Please design the shaft of a 200 W servo motor. Stations run rearward from the mounting face.

- **Output:** 14 h6, tip at -30; key 5 x 5 x 20 centred at -17; M4 thread in the end.
- **Front bearing:** 15 x 35 x 11, at -0.5 to 10.5. It must hold the shaft both ways.
- **Rotor cores:** two, bore 15.996 to 16.004, filling 18.5 to 48.5 and put on from the rear, with one key 3 x 3 x 20 centred at 33.5.
- **Rear bearing:** 10 x 22 x 6, from 63.5, free to slide in its housing, with a wave washer behind its outer ring.
- **Encoder hub:** bore 6 mm, 3.4 mm deep, seated on the shaft's end face at 73.7, held by an M2.5 screw.

At -17 it takes 245 N sideways, with 98 N of thrust and 1.9 Nm peak, at up to 4500 rpm. The rotor has only 0.5 mm of air round it. Encoder gaps depend on the end face, and the wave washer's force on the rear bearing's shoulder. We build 50,000 a year.

The bearings' centres are at 5 and 66.5. The side load bends the shaft most at the front one: 245 N × 22 mm = 5.4 Nm, or 16 MPa in 15 mm. The rotor bends by less than 0.003 mm. Strength is ample, so accuracy decides.

I turn it from 42CrMo4 bar that is already tempered, so no later quench bows it. Two keyways are milled and the seats ground between centres.

A 19 mm collar stops both the front bearing and the cores. A circlip groove of 14.3 mm at the bearing's front face holds it the other way. Behind the 16.01 mm core seat the shaft drops to 12 mm, so the cores pass freely. The rear end of this 12 mm neck stops the rear bearing.

The bearing journals are 15.004 and 10.004 mm, both slightly tight. The core seat is 0.003 to 0.019 mm tight; the key carries the torque. The end face holds 0.05 mm for the encoder, and the rear shoulder the same for the wave washer.

The part in build123d (millimetres):

```python
"""Shaft."""

from build123d import *

pilot_h = 3
front_bearing, rear_bearing = (15, 35, 11), (10, 22, 6)
front_bearing_at = -0.5
rear_bearing_at = 63.5
journal_fit = 0.004
front_bearing_end_at = front_bearing_at + front_bearing[2]
shaft_ring_d = 14.3
shaft_ring_t = 1
ring_play = 0.1
stack_at, lamination_t, laminations = 18.5, 0.5, 60
stack_length = laminations * lamination_t
stack_end_at = stack_at + stack_length
core_bore_d = 16
core_length = stack_length / 2
shaft_d, shaft_out = 14, 30
key_w, key_length, key_depth, key_at, key_fit = 5, 20, 3, -17, 0.02  # keyways P9
small_key_w = 3
small_key_depth = 1.8
core_key_length = 20
collar_d, neck_d, stub_d, stub_play = 19, 12, 6, 0.02
press_fit = 0.01  # the cores, on a ground seat: under 90 MPa round their bores; the key carries the torque
stub_at, shaft_end_at = 70, 73.7
end_thread, stub_thread = (4, 10), (2.5, 7.5)


def half_section(*corners):
    """An outline of (radius, z) corners, to be revolved about z; a third number rounds the corner."""
    with BuildSketch(Plane.XZ) as section:
        Polygon(*[c[:2] for c in corners], align=None)
        for r, z, radius in (c for c in corners if len(c) == 3):
            fillet(section.vertices().sort_by_distance((r, z, 0))[0], radius)
    return section.sketch


shaft_steps = [  # diameter, the station at which it ends
    (shaft_d, -pilot_h), (front_bearing[0] + journal_fit, front_bearing_end_at), (collar_d, stack_at), (core_bore_d + press_fit, stack_end_at),
    (neck_d, rear_bearing_at), (rear_bearing[0] + journal_fit, stub_at), (stub_d - stub_play, shaft_end_at)]
keyways = [  # width, length, the station of the middle, the floor's distance from the axis
    (key_w, key_length, key_at, shaft_d / 2 - key_depth),
    (small_key_w, core_key_length, stack_at + core_length, core_bore_d / 2 - small_key_depth)]


def shaft_outline(steps=shaft_steps):
    """Corners from the output end to the stub; each seat has a lead-in on the side that its part comes from."""
    corners, start = [], -shaft_out
    for k, (d, end) in enumerate(steps):
        r, edge = d / 2, 0.15 if d == neck_d else 0.3
        corners += [(r - edge, start), (r, start + edge)] if k <= 2 else [(r, start)]
        corners += [(r, end - edge), (r - edge, end)] if k >= 2 else [(r, end)]
        start = end
    return corners


with BuildPart() as shaft:
    revolve(half_section((0, -shaft_out), *shaft_outline(), (0, shaft_end_at)), Axis.Z)
    with BuildSketch(Plane.XY.offset(front_bearing_at)):
        Circle(collar_d / 2)
        Circle(shaft_ring_d / 2, mode=Mode.SUBTRACT)
    extrude(amount=-shaft_ring_t - ring_play, mode=Mode.SUBTRACT)
    for width, length, station, floor in keyways:
        with BuildSketch(Plane((0, floor, station), (0, 0, 1), (0, 1, 0))):
            SlotOverall(length, width - key_fit)
        extrude(amount=width, mode=Mode.SUBTRACT)
    for (d, depth), pitch, end, way in ((end_thread, 0.7, -shaft_out, 1), (stub_thread, 0.45, shaft_end_at, -1)):
        revolve(half_section((0, end), (d / 2 + 0.3, end), (d / 2, end + way * 0.5), (d / 2, end + way * depth), ((d - pitch) / 2, end + way * depth),
                             ((d - pitch) / 2, end + way * (depth + 2)), (0, end + way * (depth + 2 + 0.3 * (d - pitch)))), Axis.Z, mode=Mode.SUBTRACT)

result = shaft.part
```
